The pilot reads the aircraft's state from lamps at its tail, so their light needs a window there. It should be visible from somewhat above and below, not only from straight behind.

Measure y aft and z up from the feet. The belly shell has a notch, centred, 19 mm wide at its bottom, with 1° of draft upward. It runs from z 5 to z 9, and its front face stands at y 54.2. The shell's outer tail surface passes y 57.0 at z 5 and y 57.6 at z 9. Light comes from inside, from ahead and above. The notch is open below and aft, and the window is glued into it.

The window carries no load but takes knocks when the aircraft is set down. Dry outdoor use, 50,000 a year.

The notch fixes three sides, so the outer face is the real choice. A flat one would hardly turn the light, which would leave much as it came, aft and down. I make it convex, with a 4 mm radius over the 4 mm height. Its surface then turns through about 60° from bottom to top and spreads the light over a wider angle, but not upward. Light that comes in 45° down runs about 27° down in clear polycarbonate (index 1.585). Even at the lower edge, where the face looks 39° down, it leaves about 20° down, and higher up it leaves more steeply. So in clear material the window misses the view from above and from straight behind. It must be moulded in a milky, light-diffusing polycarbonate, which scatters the light upward too; the shape stays.

The upper and lower edges lie 0.3 mm inside the shell's tail surface. The middle stands about 0.25 mm proud, little enough to survive being set down.

The front face leans with the notch, from y 54.2 at the bottom to 54.27 at the top. The length is 18.8 mm, which still enters the notch where draft has narrowed it.

Polycarbonate, here in the diffusing grade, takes the knocks better than acrylic. The section is the same from end to end, so a simple polished mould forms it, with the gate on one end face, out of sight.

The part in build123d (millimetres):

```python
"""Tail lens. Its convex face spreads the light of the status lamps."""

from build123d import *

BELLY_Z = 5
BELLY_TAIL = (14.4, 57, BELLY_Z)
TAIL_LAMP, TAIL_LAMP_Y = (19, 4), 54.2

with BuildPart() as p:
    low, top = BELLY_Z, BELLY_Z + TAIL_LAMP[1]
    with BuildSketch(Plane.YZ):
        with BuildLine():
            Polyline((BELLY_TAIL[1] + 0.3, top), (TAIL_LAMP_Y + 0.07, top), (TAIL_LAMP_Y, low), (BELLY_TAIL[1] - 0.3, low))
            RadiusArc((BELLY_TAIL[1] - 0.3, low), (BELLY_TAIL[1] + 0.3, top), -TAIL_LAMP[1])
        make_face()
    extrude(amount=TAIL_LAMP[0] / 2 - 0.1, both=True)

result = p.part
```
